The floor under the front of six SFP+ ports, pitch 14.25 mm, also has to latch each module: a triangular post 2.65 wide and 0.65 high, with its flat front 2.5 behind the mouth, must click in, hold 90 N and be released by pushing the latch outward, even when the module sits a little off the floor. Measured from the mouths, the floor may reach 30.5; it lies on side walls with outer faces 85.75 apart, whose edges are cut 0.5 lower from 9.2 to 30.2 to leave room for a bend. They carry springy lugs 1.3 wide at 15 and 24, rooted 1.15 from the floor, and the space outside them is taken up to 9.25, and up to 11.6 wherever it is 2 or more from the floor. Five 0.25 dividers pass through it with tabs at 3 (2 long), 8.5 (0.9) and 22 or 24.5 (2.8), and dividers and side walls alike have 2 mm pin shoulders at 11.575 and 21.575 or at 16.575 and 26.575; 100,000 plates are needed a year.

Floor and latches can be one piece if the sheet is a spring, so the plate is 0.25 phosphor bronze, stamped in a progressive die and nickel plated.

Each latch is a tongue 6 wide, rooted 8.8 behind the mouth. Its catch dips 0.28 into the port to follow a raised module, and its lip flares outward to meet the post. The post lifts it 0.93. With a rigid root that would mean about 900 MPa, so the floor behind bends too, and rounded slots ease the root's corners.

The hole's front edge lies at 2.3, 0.2 ahead of the post, and stays straight over 2.7 after rounding. Beside the hole 0.7 mm² carries the 90 N at 129 MPa, before the bending from the dip.

Flanges from 9.4 to 30 reach down outside the walls, and their windows snap over the lugs. Slots take the dividers' tabs and shoulders.

The part in FreeCAD (millimetres):

```python
"""Bottom plate. x = 0 at the mouths, y = 0 on the middle divider and z = 0 on the outside of the
cage's cover, across the ports; z rises outward through the floor."""

from math import cos, radians, sin
import FreeCAD as App
import Part
from FreeCAD import Vector

PORTS, PORT_W, PORT_H, LENGTH = 6, 14, 8.95, 48.8
T, FOIL = 0.25, 0.05  # walls; EMI springs
BEND_R = 2 * T  # the least that spring bronze bears
PITCH = PORT_W + T
PORT_Y = [(i - (PORTS - 1) / 2) * PITCH for i in range(PORTS)]
DIVIDER_Y = [y + PITCH / 2 for y in PORT_Y[:-1]]
WALL_Y = PORTS * PITCH / 2  # middle of a side wall
HALF_W = WALL_Y + T / 2
EDGE_Z = T + PORT_H  # edge of the walls, under the bottom plate
HEIGHT = EDGE_Z + T
PLAY, END_PLAY = 0.05, 0.1  # beside a tab in its slot, and at its ends
CUT_W, RELIEF_W = 0.25, 0.5  # slots that free a spring or tab; bend reliefs
SLOT_W = T + 2 * PLAY
THROUGH = 20  # depth of cuts that go right through
REAR_ROW = LENGTH - T / 2
ROW_A = [REAR_ROW - x for x in (37.1, 27.1, 17.1, 9.6, 4.6)]
ROW_B = [REAR_ROW - x for x in (32.1, 22.1, 12.1, 2.1)]
SIDE_PINS = {-1: ROW_A, 1: ROW_B}  # near and far wall
SEAT_Z, SHOULDER_W = HEIGHT + FOIL + T, 2  # face of the host board; length of a pin's shoulder
DIVIDER_A = {"pins": ROW_A, "pair": 24.5}
DIVIDER_B = {"pins": ROW_B, "pair": 22}
DIVIDER_C = {"pins": ROW_B[:2], "pair": 22}
DIVIDERS = list(zip(DIVIDER_Y, (DIVIDER_B, DIVIDER_A, DIVIDER_C, DIVIDER_B, DIVIDER_A)))
PAIR_L, PAIR_TAB_W = 2.8, 0.7
FRONT_TAB_X, FRONT_TAB_W = 8.5, 0.9
NOSE_TAB_X = 3
TAB_W = 2
LUG_L, LUG_RISE, CATCH_PLAY = 0.8, 35, 0.2
LUG_REACH = LUG_L * cos(radians(LUG_RISE)) + T / 2 * sin(radians(LUG_RISE))
PLATE_LUG_X, PLATE_LUG_Z, PLATE_LUG_W = (15, 24), 8.05, 1.3
PLATE_L, FLANGE_X, FLANGE_Z, STEP_X, STEP_Z = 30, 9.4, 6.6, 12.4, 7.6
PLATE_NOSE_Y = HALF_W - 0.1
LATCH_W = 6
LATCH_ROOT, ROOT_SLOT_L, ROOT_SLOT_W = 9.2, 1.8, 0.8
LATCH_DIP = 0.35  # into the port, so that the catch follows a module that is lifted off the floor
LATCH_PATH = [(LATCH_ROOT - ROOT_SLOT_W / 2, 0), (6.5, 0), (1.2, -LATCH_DIP), (0.1, 0.2)]
LATCH_RADII = [1, BEND_R]
LATCH_HOLE_X, LATCH_HOLE_L, LATCH_HOLE_W = 2.3, 3.4, 3.2  # for the SFP post of 2.65 x 2.6, 2.5 behind the stop


def bent_strip(path, radii, up):
    """Section of a strip whose middle follows the path, with these inside radii.
    The path lies in a plane with the normal up."""
    half = T / 2
    edges = []
    last = None
    # the left side on the way out, then the other side on the way back
    for points, way_radii in ((path, radii), (path[::-1], radii[::-1])):
        ways = [(b - a).normalize() for a, b in zip(points, points[1:])]
        start = points[0] + up.cross(ways[0]) * half
        end = points[-1] + up.cross(ways[-1]) * half
        if last is None:
            first = start
        else:
            edges.append(Part.makeLine(last, start))
        last = start
        for bend, before, after, radius in zip(points[1:], ways, ways[1:], way_radii):
            turn = 1 if before.cross(after).dot(up) > 0 else -1
            inward = (after - before).normalize()
            center = bend + inward * (2 * (radius + half) / (before + after).Length)
            r = radius + half - turn * half
            arc_start = center - up.cross(before) * (turn * r)
            arc_end = center - up.cross(after) * (turn * r)
            edges.append(Part.makeLine(last, arc_start))
            edges.append(Part.Arc(arc_start, center - inward * r, arc_end).toShape())
            last = arc_end
        edges.append(Part.makeLine(last, end))
        last = end
    edges.append(Part.makeLine(last, first))
    return Part.Face(Part.Wire(edges))


def prism(points, way):
    """The polygon with these corners, extruded along way."""
    return Part.Face(Part.makePolygon(points + points[:1])).extrude(way)


def through_plate(pins):
    return [x for x in pins if x < PLATE_L]


def folded_tabs(pattern):
    """Each tab of a divider that is folded over the bottom plate: x, width and way."""
    reach = (PAIR_L - PAIR_TAB_W) / 2
    return [(FRONT_TAB_X, FRONT_TAB_W, -1),
            (pattern["pair"] - reach, PAIR_TAB_W, -1),
            (pattern["pair"] + reach, PAIR_TAB_W, 1)]


def floor_cut(x, y, length, width):
    """Cutter for a rectangular opening in the floor, centred on x, y."""
    return Part.makeBox(length, width, THROUGH, Vector(x - length / 2, y - width / 2, 0))


def root_slot(x, y):
    """Cutter for a round-ended slot beside the root of a tongue, centred on x, y."""
    r = ROOT_SLOT_W / 2
    y0, y1 = y - ROOT_SLOT_L / 2 + r, y + ROOT_SLOT_L / 2 - r
    a, b = Vector(x - r, y0, 0), Vector(x + r, y0, 0)
    c, d = Vector(x + r, y1, 0), Vector(x - r, y1, 0)
    outline = Part.Wire([
        Part.Arc(a, Vector(x, y0 - r, 0), b).toShape(),
        Part.makeLine(b, c),
        Part.Arc(c, Vector(x, y1 + r, 0), d).toShape(),
        Part.makeLine(d, a),
    ])
    return Part.Face(outline).extrude(Vector(0, 0, THROUGH))


def plate_floor():
    """The bottom plate between its bends, with room for the latch tongues and slots for the dividers."""
    flat = HALF_W - BEND_R
    edge = [(0, PLATE_NOSE_Y), (FLANGE_X - RELIEF_W, PLATE_NOSE_Y), (FLANGE_X - RELIEF_W, flat - T / 2),
            (FLANGE_X, flat - T / 2), (FLANGE_X, flat), (PLATE_L, flat)]
    outline = edge + [(x, -y) for x, y in reversed(edge)]
    floor = prism([Vector(x, y, EDGE_Z) for x, y in outline], Vector(0, 0, T))
    # what is cut for the tongues, with the slots beside their roots
    slot_x = LATCH_PATH[0][0]
    floor = floor.cut([floor_cut(slot_x / 2, y, slot_x, LATCH_W + 2 * CUT_W) for y in PORT_Y])
    floor = floor.cut([root_slot(slot_x, y + side * (LATCH_W + ROOT_SLOT_L) / 2)
                       for y in PORT_Y for side in (-1, 1)])
    for y, pattern in DIVIDERS:
        tabs = [(NOSE_TAB_X, TAB_W), (FRONT_TAB_X, FRONT_TAB_W), (pattern["pair"], PAIR_L)]
        tabs += [(x, SHOULDER_W) for x in through_plate(pattern["pins"])]
        floor = floor.cut([floor_cut(x, y, length + 2 * END_PLAY, SLOT_W) for x, length in tabs])
        floor = floor.cut([floor_cut(x, y + way * BEND_R / 2, width + 2 * END_PLAY, BEND_R)
                           for x, width, way in folded_tabs(pattern)])
    return floor


def pin_notches(side):
    """Cutters for the pins of a side wall, where they pass through the plate's bend."""
    bottom = EDGE_Z - BEND_R
    length = SHOULDER_W + 2 * CATCH_PLAY
    reach = T / 2 + BEND_R
    return [Part.makeBox(length, 2 * reach, SEAT_Z - bottom, Vector(x - length / 2, side * y - reach, bottom))
            for x in through_plate(SIDE_PINS[side])]


def plate_flange(side):
    """A flange of the bottom plate, with holes for the lugs."""
    top = EDGE_Z - BEND_R
    lug_z0, lug_z1 = PLATE_LUG_Z - LUG_REACH - PLAY, PLATE_LUG_Z + END_PLAY
    y0 = side * y - T / 2
    outline = [(FLANGE_X, top), (FLANGE_X, STEP_Z), (STEP_X, STEP_Z),
               (STEP_X, FLANGE_Z), (PLATE_L, FLANGE_Z), (PLATE_L, top)]
    flange = prism([Vector(px, y0, pz) for px, pz in outline], Vector(0, T, 0))
    width = PLATE_LUG_W + 2 * CATCH_PLAY
    return flange.cut([Part.makeBox(width, 3 * T, lug_z1 - lug_z0, Vector(x - width / 2, y0 - T, lug_z0))
                       for x in PLATE_LUG_X])


def latch_hole():
    """A triangle with rounded corners; its front edge holds the module's post."""
    x, half = LATCH_HOLE_X, LATCH_HOLE_W / 2
    corners = [(x, -half), (x + 2 * T, -half), (x + LATCH_HOLE_L, -T), (x + LATCH_HOLE_L, T),
               (x + 2 * T, half), (x, half)]
    hole = prism([Vector(px, py, -THROUGH) for px, py in corners], Vector(0, 0, 2 * THROUGH))
    return hole.makeFillet(T, [e for e in hole.Edges if e.Length > THROUGH])


y, z = HALF_W + T / 2, EDGE_Z + T / 2
across = Vector(0, -1, 0)
tongue = (
    bent_strip([Vector(px, LATCH_W / 2, pz) for px, pz in LATCH_PATH], LATCH_RADII, across)
    .extrude(across * LATCH_W)
    .cut(latch_hole())
)

parts, notches = [], []
leg = BEND_R + T
for side in (-1, 1):
    bend = bent_strip(
        [Vector(FLANGE_X, side * (y - leg), z), Vector(FLANGE_X, side * y, z), Vector(FLANGE_X, side * y, z - leg)],
        [BEND_R],
        Vector(1, 0, 0),
    ).extrude(Vector(PLATE_L - FLANGE_X, 0, 0))
    parts += [bend, plate_flange(side)]
    notches += pin_notches(side)
for port in PORT_Y:
    parts.append(tongue.translated(Vector(0, port, z)))

result = plate_floor().multiFuse(parts).cut(notches).removeSplitter()
Part.show(result)
```
